Design the turning output of a robot's waist drive. Datum: its output face, z into the drive.

- Driven link: a recess 78 across and 1 deep, six M6 screws on a 58 mm circle, and two 8 mm dowels on the same circle, which stand 6 deep in the hub and slide into 8.03 mm holes in the link. The axis of each dowel hole keeps within a zone 0.02 across.
- Output bearing: bore 70, from z = 5.5 to 18.5. A ring nut behind it, 70 x 0.75 and 4.5 high, clamps its inner ring.
- Reducer cup: its 52 mm boss seats at z = 22.5, with eight M8 x 20 screws on a 40 mm circle through 6 mm of boss.
- A 14 mm cable sleeve is fixed in the centre.
- A fixed cap surrounds the front with a bore of 78.5.
- Torque: 330 N m at peak, 350 held by the brake. Speed: 60 degrees a second.
- Four a year.

Everything here is concentric, so it is a turned part, drilled and tapped in a jig afterwards. I take 7075-T6 for its threads and dowel holes: at 350 N m each dowel pushes with 350 / 0.058 = 6.0 kN, which is 171 MPa on a wall 8 wide and, past the dowel's 1.6 mm chamfer, 4.4 deep. That is about a third of the yield.

From the front come a 77.95 mm pilot that also forms the bearing's shoulder, a 70.01 mm seat, a relief groove, and the nut's thread up to z = 23.5. At the back a recess 1 mm deep centres the cup's boss.

The floor is 22.5 mm thick. The M8 screws get 14 mm of thread in it, and the M6 holes stay blind at 13 mm of thread.

The M8 circle is turned by 22.5 degrees. In line with the dowels, only 1 mm would remain between the holes; now it is 5. The dowel holes are reamed to 7.98 for a press fit, both through the bushes of one jig, and their places are gauged on every hub.

The model, in CadQuery:

```python
"""Heavy output hub."""

import math
import cadquery as cq

SLIP = 0.05
SEAT = 0.01

hub = 78
plate = 22.5  # the hub's floor
bolts = (58, 6, 6)  # output: circle, count, thread
race = (70, 100, 13)  # crossed roller bearing: bore, outside, width
boss, cup_pcd, cup_thread, cup_count = 52, 40, 8, 8  # flexspline
sleeve = 14
race0 = 5.5  # where the output bearing begins
race1 = race0 + race[2]
end = race1 + 5
edge = 0.3  # lead-in chamfer

DOWEL_D = 8
DOWEL_IN = 6
PITCH = 1  # of the output bolts' M6 thread


def drill_tool(*wall):
    """A pointed blind hole from z = 0 upwards, through the corners (r, z) of its wall."""
    r, depth = wall[-1]
    tip = depth + r / math.tan(math.radians(59))
    return (
        cq.Workplane("XZ")
        .polyline([(0, 0), *wall, (0, tip)])
        .close()
        .revolve(360, (0, 0, 0), (0, 1, 0))
        .val()
    )


r_hub = (hub - SLIP) / 2
r_seat = (race[0] + SEAT) / 2
r_relief = (race[0] - 1.2) / 2
r_thread = race[0] / 2
r_bore = (sleeve + 0.1) / 2
r_boss = boss / 2

profile = [
    (r_hub - edge, 0),
    (r_hub, edge),
    (r_hub, race0 - edge),
    (r_hub - edge, race0),
    (r_seat, race0),
    (r_seat, race1 - 1.5),
    (r_relief, race1 - 1.5),
    (r_relief, race1),
    (r_thread, race1),
    (r_thread, end - edge),
    (r_thread - edge, end),
    (r_boss + edge, end),
    (r_boss, end - edge),
    (r_boss, plate),
    (r_bore + edge, plate),
    (r_bore, plate - edge),
    (r_bore, edge),
    (r_bore + edge, 0),
]
piece = cq.Workplane("XZ").polyline(profile).close().revolve(360, (0, 0, 0), (0, 1, 0))

# output bolts, tapped blind
r_tap, r_drill = bolts[2] / 2, (bolts[2] - PITCH) / 2
bolt_hole = drill_tool((r_tap, 0), (r_tap, 13), (r_drill, 13), (r_drill, 13 + 2 * PITCH))
output_bolts = (
    cq.Workplane("XY")
    .polarArray(bolts[0] / 2, 180 / bolts[1], 360, bolts[1])
    .eachpoint(lambda loc: bolt_hole.moved(loc))
)

# flexspline bolts, tapped through the floor
cup_bolts = (
    cq.Workplane("XY")
    .polarArray(cup_pcd / 2, 180 / cup_count, 360, cup_count)
    .circle(cup_thread / 2)
    .extrude(plate)
)

# Blind holes, reamed tight.
r_dowel = (DOWEL_D - 0.02) / 2
dowel_seat = drill_tool((r_dowel, 0), (r_dowel, DOWEL_IN + 1))
output_dowels = (
    cq.Workplane("XY")
    .pushPoints([(bolts[0] / 2, 0), (-bolts[0] / 2, 0)])
    .eachpoint(lambda loc: dowel_seat.moved(loc))
)

result = piece.cut(output_bolts).cut(cup_bolts).cut(output_dowels)
```
